- Needed: the rear end of a 54 mm motor, 20,000 a year. It carries the rear bearing, the brush carrier and an encoder, at up to about 90 °C.
- Datum: outer rear face, z = 0, positive into the motor; angles from the lead exit.
- Tube: end face at z = 8, bore 49.5 mm, outside 54 mm.
- Bearing: 19 × 6 mm, rear face at z = 5.5. It must slide, pushed forward with 30 N by a washer and shim that take 1 mm behind it.
- Two tie bolts, 20 mm from the axis at 135° and 315°: heads 7 mm across and 2.8 mm high, seated at z = 4.5; necks 4.2 mm, to be centred closely; 1.2 kN each.
- Brush carrier: two 7 mm posts ending at z = 8, 19.5 mm from the axis at 90° and 270°, with M3 screws reaching z = 3.5. From the post at 90° a neck 5 mm wide runs out through the spigot, at z = 8, to a key that clocks the tube.
- Encoder: 9.96 mm spigot, 1.5 mm long; two M2.5 screws 7.5 mm from the axis at 169° and 349°, reaching z = 4.
- The shaft's 6 mm stub passes through.

One piece has to line up tube, bearing and encoder. It is die cast in A380, then its 49.46 mm spigot, 19 mm pocket and 10 mm bore are turned in one chucking, so all three share an axis. The pocket is a sliding fit, and its floor at z = 4.5 leaves room for washer and shim.

Pockets with 5° of draft, cored from inside, leave a 3 mm web. Ribs 12 mm wide carry the bolt load out to the spigot, and 10.4 mm ribs stand under the carrier's posts. Drafted slots locate these posts; they are open through the spigot, which lets the key's neck out.

Each bolt head sinks into a 9 mm recess, so it stays 1.7 mm below the face where the encoder sits. The 4.3 mm hole leaves the neck 0.1 mm of play, and a small cone leads it in.

The M3 threads are blind: drilled to z = 1.7, they leave the outer face closed. The M2.5 threads go through the 4.5 mm floor; the screws end 0.5 mm short of the shim.

The model, in CadQuery:

```python
"""Rear shield."""

from math import cos, radians, sin, tan
import cadquery as cq

BODY_D = 54
REGISTER_D = 49.5
SPIGOT_D = REGISTER_D - 0.04
LEAD_IN, EDGE = 0.5, 0.3
REAR_BEARING_D = 19
REAR_SEAT_D = REAR_BEARING_D + 0.01
RIM_CHAMFER = 0.4  # where the shield meets the tube
TIE_PCD, TIE_ANGLES = 40, (135, 315)
REAR_T, REAR_RIM, REAR_STEP_D, REAR_EDGE_R = 8, 2.5, 52.4, 2
REAR_SPIGOT, REAR_FLOOR, REAR_HUB_H, REAR_BORE = 3, 4.5, 12, 10
TIE_RECESS_D, TIE_RECESS_H, TIE_HOLE = 9, 4.5, 4.3  # ISO 273 fine
REAR_HUB_D = 25
POCKET_D = 44
WEB = 3
CORE_DRAFT = 5
RIM_DRAFT = 2
POST_PCD = 39
POST_ANGLES = (90, 270)
POST_D = 7
POST_THREAD, POST_TAP_L, POST_DRILL_L = 3, 5.4, 6.3
ENCODER_ANGLE = 79
BASE_SCREWS, BASE_THREAD = ((0, 7.5), (0, -7.5)), 2.5


def polar(radius, angle):
    return radius * cos(radians(angle)), radius * sin(radians(angle))


def on_circle(diameter, angles):
    return [polar(diameter / 2, angle) for angle in angles]


def lean(height, angle):
    return height * tan(radians(angle))


def profile(*points):
    """A closed outline through (r, z) points; a third number rounds that corner."""
    sketch = cq.Sketch().polygon([p[:2] for p in (*points, points[0])])
    for p in points:
        if len(p) == 3:
            corner = cq.selectors.NearestToPointSelector((*p[:2], 0))
            sketch = sketch.reset().vertices(corner).fillet(p[2])
    return sketch.reset()


def turned(*points):
    return cq.Workplane("XZ").placeSketch(profile(*points)).revolve(360, (0, 0, 0), (0, 1, 0))


def shield_pockets(hub, ribs, top, depth):
    """The cored pockets between a shield's hub and spigot."""
    plan = cq.Sketch().circle(POCKET_D / 2).circle(hub / 2, mode="s")
    for angle, width in ribs:
        plan = (
            plan.push([polar(BODY_D / 2, 90 - angle)])
            .rect(BODY_D, width, angle=90 - angle, mode="s")
            .reset()
        )
    plan = plan.vertices().fillet(1.7).reset()
    return (
        cq.Workplane("YX")
        .workplane(offset=-top)
        .placeSketch(plan)
        .extrude(depth, taper=CORE_DRAFT)
        .faces("<Z")
        .edges()
        .fillet(0.8)
    )


def post_seats():
    """The two recesses in the rear shield that locate the brush carrier's posts.."""
    depth = REAR_SPIGOT + 1
    width = POST_D + 0.2 + 2 * lean(depth, CORE_DRAFT)
    return (
        cq.Workplane("YX")
        .workplane(offset=-REAR_T - depth)
        .polarArray(POST_PCD / 2 + 5, 90 - POST_ANGLES[0], 360, 2)
        .slot2D(10 + width, width)
        .extrude(depth, taper=CORE_DRAFT)
        .faces("<Z")
        .edges()
        .fillet(0.5)
    )


rim, step, spigot, seat, top = BODY_D / 2, REAR_STEP_D / 2, SPIGOT_D / 2, REAR_SEAT_D / 2, REAR_T + REAR_SPIGOT
ledge = REAR_T - REAR_RIM
recess = turned(
    (0, 0), (TIE_RECESS_D / 2, 0), (TIE_RECESS_D / 2 - lean(TIE_RECESS_H, CORE_DRAFT), TIE_RECESS_H, 0.5),
    (TIE_HOLE / 2 + EDGE, TIE_RECESS_H), (TIE_HOLE / 2, TIE_RECESS_H + EDGE),  # leads the bolt's neck in
    (TIE_HOLE / 2, REAR_HUB_H), (0, REAR_HUB_H),
)
shield = turned(
    (REAR_BORE / 2 + LEAD_IN, 0), (step - lean(ledge, RIM_DRAFT), 0, REAR_EDGE_R), (step, ledge - 0.5, 1.5),
    (rim - lean(REAR_RIM - 1, RIM_DRAFT), ledge + 1, 2), (rim - lean(RIM_CHAMFER, RIM_DRAFT), REAR_T - RIM_CHAMFER), (rim - RIM_CHAMFER, REAR_T),
    (spigot, REAR_T), (spigot, top - LEAD_IN), (spigot - LEAD_IN, top), (REAR_HUB_D / 2 - 0.3, top), (REAR_HUB_D / 2 - 0.5, REAR_HUB_H),
    (seat + LEAD_IN, REAR_HUB_H), (seat, REAR_HUB_H - LEAD_IN), (seat, REAR_FLOOR), (REAR_BORE / 2, REAR_FLOOR), (REAR_BORE / 2, LEAD_IN),
)
ribs = [(a, 12) for a in TIE_ANGLES] + [(a, 10.4) for a in POST_ANGLES] + [(20, 2.5), (200, 2.5)]
shield = shield.cut(shield_pockets(REAR_HUB_D, ribs, top, top - WEB)).cut(post_seats())
for x, y in on_circle(TIE_PCD, TIE_ANGLES):
    shield = shield.cut(recess.translate((x, y, 0)))
shield = (
    shield.copyWorkplane(cq.Workplane("XY", origin=(0, 0, REAR_T)))
    .pushPoints(on_circle(POST_PCD, POST_ANGLES))
    .hole(POST_THREAD, POST_TAP_L)
    .pushPoints(on_circle(POST_PCD, POST_ANGLES))
    .hole(2.5, POST_DRILL_L)
    .copyWorkplane(cq.Workplane("XY", origin=(0, 0, REAR_FLOOR)))
    .polarArray(BASE_SCREWS[0][1], ENCODER_ANGLE + 90, 360, 2)
    .hole(BASE_THREAD, REAR_FLOOR)
)

result = shield
```
